- The hand lever that frees a locked back support. Its first 18 degrees pull a rod; the next 62 also push a rocker round.
- Datum: the arbor, 6.92 mm in diameter. Angles run counter-clockwise from rearward; lifting turns the lever clockwise.
- Rod: on a pressed 3 mm pin, at 9.5 mm radius and 224 degrees at rest.
- Rocker: its 3 mm pin waits at 10 mm radius and 123.4 degrees, and must be met after 18 degrees.
- Fixed 3 mm stop pins: 11 mm radius at 254 degrees for rest, 17 mm at 125.1 degrees for the end.
- Room: 2.9 mm between a fixed plate and the rocker.
- Up to 370 N mm is needed; the hand should give no more than 15 N, at a knob on an M3 screw.
- Five a year.

Everything lies in one thin layer, so the lever is a flat profile: 2.5 mm 7075, laser-cut, with the arbor and pin holes reamed in a jig.

- **Handle.** It rests at 224 degrees, in line with the rod's pin. With the knob 37 mm out, 370 N mm takes 10 N. An 8 mm width touches the two stop pins exactly 80 degrees apart.
- **Horn.** A second arm, 5 mm wide, stands at 165 degrees. After 18 degrees its edge meets the rocker's pin and drives it from then on.
- **Hub.** A 7 mm radius leaves 3.5 mm round the arbor.

The weakest place is the rod pin's hole, where 25 mm³ of section modulus remains. A careless pull of 150 N there gives 150 x 27.5 / 25 = 165 MPa, well within the alloy.

CAD program (CadQuery, mm):

```python
"""Release lever."""

from math import cos, radians, sin
import cadquery as cq

M3_FREE = 3.4
PLATE = 2.5
ARBOR_D = 7
CRANK_R = 9.5
HANDLE_ANGLE = 224
HANDLE_R = 37
HANDLE_W = 8
LUG_R = 10
HORN_ANGLE = 165
HORN_W = 5


def polar(r, angle):
    return r * cos(radians(angle)), r * sin(radians(angle))


def arm(r, angle, width):
    """A round-ended arm from the arbor's centre out to a radius."""
    return cq.Workplane("XY").center(*polar(r / 2, angle)).slot2D(r + width, width, angle).extrude(PLATE)


CRANK_AT, KNOB_AT = (polar(r, HANDLE_ANGLE) for r in (CRANK_R, HANDLE_R))

lever = (
    cq.Workplane("XY")
    .circle(ARBOR_D)
    .extrude(PLATE)
    .union(arm(HANDLE_R, HANDLE_ANGLE, HANDLE_W))
    .union(arm(LUG_R + 1, HORN_ANGLE, HORN_W))
)
for at, d in (((0, 0), ARBOR_D), (CRANK_AT, 3), (KNOB_AT, M3_FREE)):
    lever = lever.cut(cq.Workplane("XY").center(*at).circle(d / 2).extrude(PLATE))

result = lever
```
